Carry a tilting camera ball under a drone's pan motor. The origin is where the axes cross. The pan motor's face lies 68 mm up, with four M3 threads on a 26 mm circle. The ball has a 57 mm radius, is cut flat 34.2 mm to each side, and tilts 30 degrees up to 90 down. On the left, a tilt motor's fixed face stands at 35 mm, with four M2.5 threads on a 19 mm circle. On the right comes a 14.5 mm axle, with four 2.2 mm screws on a 22 mm circle. Side covers seat 40 mm out, each on six 2.2 mm screws on a 69 mm circle. The top turns in an 86 mm opening, whose lower edge is 56 mm up. Two 1.6 mm leads run from the pan shaft, one down each side. A landing adds about 30 N; sun and rain; 150 a year.

The piece is a fork with hidden ways for leads, which would be awkward to mill or mould. I print it in ASA at 40% fill.

The top is an 82 mm disc, hollowed underneath to a 58.2 mm radius, so the ball turns with 1.2 mm to spare. It clears the opening by 2 mm all round. The cheeks' corners swing wider, at 47.7 mm from the pan axis, but end 53 mm up, 3 mm below the opening's edge. The pan screws enter from below and clamp 6 mm of plastic.

Each cheek is 5 mm thick, lies under its cover and stands 0.8 mm off the ball. At 52 mm wide it is wide enough that 30 N causes only a few MPa.

A groove across the top leads into a slot 8 x 2.4 mm inside each cheek, with 1.3 mm of wall on either side. The leads come out through a pocket above the tilt axis. The left cheek has clearance holes for the motor's screws; the right has a 14.8 mm hole for the axle and pilot holes round it.

The part in FreeCAD (millimetres):

```python
"""Yoke."""

import math
import FreeCAD as App
import Part
from FreeCAD import Vector

CLEAR = {2: 2.4, 2.2: 2.5, 2.5: 2.9, 2.9: 3.2, 3: 3.4, 4: 4.5, 5: 5.5}  # clearance holes by screw size
PILOT = {2.2: 1.7, 2.9: 2.3}  # pilot holes of the tapping screws
BALL_R = 57
CHEEK = (35, 40)  # inner and outer face
CAP_SCREW_R = 34.5
NECK_D, NECK = 82, (42, 68)
PAN_MOTOR, TILT_MOTOR = (46, 22, 12, 26, 32, 3), (35, 16, 6, 14, 19, 2.5)  # diameter, height, bore, rotor and stator bolt circles, thread
AXLE_PCD, BEARING = 22, (12, 21, 5)  # bearing 6801


def ring_of(diameter, count=4, start=0):
    angles = [math.radians(start + 360 * k / count) for k in range(count)]
    return [(diameter / 2 * math.cos(a), diameter / 2 * math.sin(a)) for a in angles]


CAP_SCREWS = ring_of(2 * CAP_SCREW_R, 6)

inner, outer = CHEEK


def cheek(way):
    """The cheek on one side, a disc that runs up into the neck."""
    r = math.sqrt(BALL_R**2 - outer**2)
    y = way * inner
    z = math.sqrt(r**2 - 26**2)
    right, left = Vector(26, y, z), Vector(-26, y, z)
    sides = Part.makePolygon([right, Vector(26, y, 53), Vector(-26, y, 53), left])
    arc = Part.Arc(left, Vector(0, y, -r), right).toShape()
    return Part.Face(Part.Wire(sides.Edges + [arc])).extrude(Vector(0, way * (outer - inner), 0))


def neck_slot(length, width, depth, y=0):
    """A box centred on x = 0 and y, down from the top of the neck."""
    return Part.makeBox(length, width, depth, Vector(-length / 2, y - width / 2, NECK[1] - depth))


def cheek_hole(radius, way, x=0, z=0):
    """A hole through the cheek on one side."""
    return Part.makeCylinder(radius, outer - inner, Vector(x, way * inner, z), Vector(0, way, 0))


yoke = Part.makeCylinder(NECK_D / 2, NECK[1] - NECK[0], Vector(0, 0, NECK[0]))
yoke = yoke.cut(Part.makeSphere(BALL_R + 1.2).rotated(Vector(0, 0, 0), Vector(1, 0, 0), 90))
yoke = yoke.fuse([cheek(1), cheek(-1)]).removeSplitter()

cuts = [neck_slot(8, 2 * outer - 2.6, 5)]  # way for the leads, and on down each cheek
for way in (1, -1):
    cuts.append(neck_slot(8, 2.4, NECK[1] - 18, way * (inner + outer) / 2))
    cuts.append(neck_slot(8, 6, 8, way * (inner + 0.7)))  # room for their bend
for x, y in ring_of(PAN_MOTOR[3], start=45):
    cuts.append(Part.makeCylinder(CLEAR[3] / 2, 20, Vector(x, y, NECK[1] - 20)))
    cuts.append(Part.makeCylinder(3.1, 20, Vector(x, y, NECK[1] - 6 - 20)))

for way in (1, -1):
    cuts.append(Part.makeBox(8, 2.5, 8, Vector(-4, outer - 2.5 if way > 0 else -outer, 22 - 4)))
    for x, z in CAP_SCREWS:
        cuts.append(cheek_hole(PILOT[2.2] / 2, way, x, z))
    cuts.append(cheek_hole((TILT_MOTOR[2] + 5 if way > 0 else BEARING[0] + 2.8) / 2, way))
    for x, z in ring_of(TILT_MOTOR[4], start=45) if way > 0 else ring_of(AXLE_PCD, start=45):
        cuts.append(cheek_hole((CLEAR[2.5] if way > 0 else PILOT[2.2]) / 2, way, x, z))

for tool in cuts:
    yoke = yoke.cut(tool)

result = yoke.removeSplitter()
Part.show(result)
```
